Two rectangular frames, 360 × 460 mm outside, form the base and the top tray of a wheeled indoor stand. This part is the long side of both frames: four per stand, 240 a year.

Positions are in mm from the frame's outer faces and its underside.

- End rails: 30 × 30 × 3 rolled steel angle, flat at the bottom, upright outside, with a root radius between them.
- Legs: 30 mm steel angle at the corners, standing on the base frame at height 30 and ending under the tray.
- Base: castor plates are welded underneath, 1 to 71 from the end and 7 to 57 from the side. A wheel can press with 480 N, 61 from the end.
- Tray: 40 mm pads rest at height 3, centred 38.5 from end and side, up to 450 N each. Some have 16 mm spigots hanging down.
- The box on the pads has its floor's underside at height 6, 10 inside the frame. It must not slide off sideways.

Castor plates and pads both bridge the joint between this rail and the end rail, so the two flats must lie in one plane. The rail is 30 × 30 × 3 steel angle like its neighbours, sawn to 454 mm to fit between their 3 mm uprights.

At each end, 27 mm of the flat is milled away. The upright then passes over the end rail's flat, and the two flats meet edge to edge. Without this cope there would be a 3 mm step at every pad and castor plate. A 4 mm chamfer on the upright's lower corners clears the end rail's root radius, and the weld fills it.

The upright carries the leg in the base. In the tray it is a lip reaching 24 mm above the underside of the box. At the cope it is 27 × 3 mm: 480 N × 31 mm beyond the leg's edge is 15 N·m, or 41 MPa.

Both ends are alike, so one part fits all four places. It is painted after welding.

The model, in CadQuery:

```python
"""Side rail. x = 0 is its middle, 230 mm from the frame's ends; y = 0 is the frame's outer side face and z = 0 its underside."""

import cadquery as cq

ANGLE, ANGLE_T = 30, 3
STAND_D = 460
SIDE_RAIL_L, COPE = STAND_D - 2 * ANGLE_T, ANGLE - ANGLE_T
ROOT_RELIEF = 4  # clears the root radius of the end rails and is filled by the weld
BASE = (True, True, False)


def angle_bar(plane, length):
    return (
        plane.polyline(
            [
                (0, 0),
                (ANGLE, 0),
                (ANGLE, ANGLE_T),
                (ANGLE_T, ANGLE_T),
                (ANGLE_T, ANGLE),
                (0, ANGLE),
            ]
        )
        .close()
        .extrude(length)
    )


# coped over the end rails
copes = (
    cq.Workplane("XY")
    .rarray(SIDE_RAIL_L - COPE, 1, 2, 1)
    .box(COPE, 2 * ANGLE, ANGLE_T, centered=BASE)
)

rail = (
    angle_bar(cq.Workplane("YZ", origin=(-SIDE_RAIL_L / 2, 0, 0)), SIDE_RAIL_L)
    .cut(copes)
    .faces("<X or >X")
    .edges("<Z")
    .chamfer(ROOT_RELIEF)
)

result = rail
```
